A two-part plastic cover hides the foot of a robot arm on a kiosk counter. It needs a base that is screwed to the counter first and that the cover can be taken off again and again. All positions are from the arm's axis.
- The cover is 288 mm across at its edge and rests on the base.
- Six M3 shoulder screws hold it, on a 226 mm circle at 4°, 90°, 176°, 184°, 270° and 356°. Their threads are 4 mm long.
- The counter has four M4 screws on a 260 mm circle at 45°, 135°, 225° and 315°. Over them the cover leaves 3.5 mm for the heads.
- The arm's foot, 136 mm across, and a lead with its plug need the middle free, out to 206 mm diameter.
- Everything must stay inside a 330 mm circle.
- Spilt coffee and cleaning agents. 1,000 a year.

Nothing here needs a third dimension except thread depth, so the base is a flat ring, laser-cut from 5052-H32 sheet. At 1,000 a year that saves a press tool. The six holes are then tapped and the ring is anodised against coffee and cleaners.

The sheet is 4 mm thick, which takes the whole 4 mm thread of the cover screws: eight turns of M3 in aluminium, for a joint that is opened often. The outside is 294 mm, so the cover's edge rests wholly on metal with 3 mm to spare.

The bore is 216 mm. It leaves the middle free for the foot and the plug, and keeps 3.5 mm of metal inside the M3 holes. The four counter holes are 4.5 mm, with a little play for the counter's drilling. They lie farther out, between the cover screws, where the cover hides their heads.

The model, in build123d:

```python
"""Counter ring."""

import math
from functools import cache
from build123d import *

RING_R, RING_BORE_R, RING_T = 147, 108, 4
GLOW_R = 108
GLOW_W = 10
COVER_SCREWS, COUNTER_SCREW_R, COUNTER_SCREWS = (4, 90, 176), 130, (45, 135, 225, 315)  # angles of one cover half's screws; radius and angles of the counter's screws, which lie under the cover
LOW = (Align.CENTER, Align.CENTER, Align.MIN)
HIGH = (Align.CENTER, Align.CENTER, Align.MAX)


def tan(degrees):
    return math.tan(math.radians(degrees))


def polar(r, angle, z=0):
    return r * math.cos(math.radians(angle)), r * math.sin(math.radians(angle)), z


def circle_of(r, angles, z=0):
    return [polar(r, a, z) for a in angles]


def bore(places, d, depth, point=False, above=0):
    """Holes down from the places; a blind one ends in the drill's point."""
    with Locations(*places), Locations((0, 0, -depth)):
        Cylinder(d / 2, depth + above, align=LOW, mode=Mode.SUBTRACT)
        if point:
            Cone(0, d / 2, d / 2 / tan(59), align=HIGH, mode=Mode.SUBTRACT)


GLOW_MIDDLE = GLOW_R + GLOW_W / 2
COVER_ALL_SCREWS = [a + half for half in (0, 180) for a in COVER_SCREWS]


def counter_ring_holes():
    """Diameter and centre of each cut hole."""
    return [*[(4.5, p[:2]) for p in circle_of(COUNTER_SCREW_R, COUNTER_SCREWS)], (2 * RING_BORE_R, (0, 0))]


@cache
def make_counter_ring():
    with BuildPart() as ring:
        with BuildSketch():
            Circle(RING_R)
            for d, centre in counter_ring_holes():
                with Locations(centre):
                    Circle(d / 2, mode=Mode.SUBTRACT)
        extrude(amount=RING_T)
        bore(circle_of(GLOW_MIDDLE, COVER_ALL_SCREWS, RING_T), 3, RING_T)
    return ring.part


result = make_counter_ring()
```
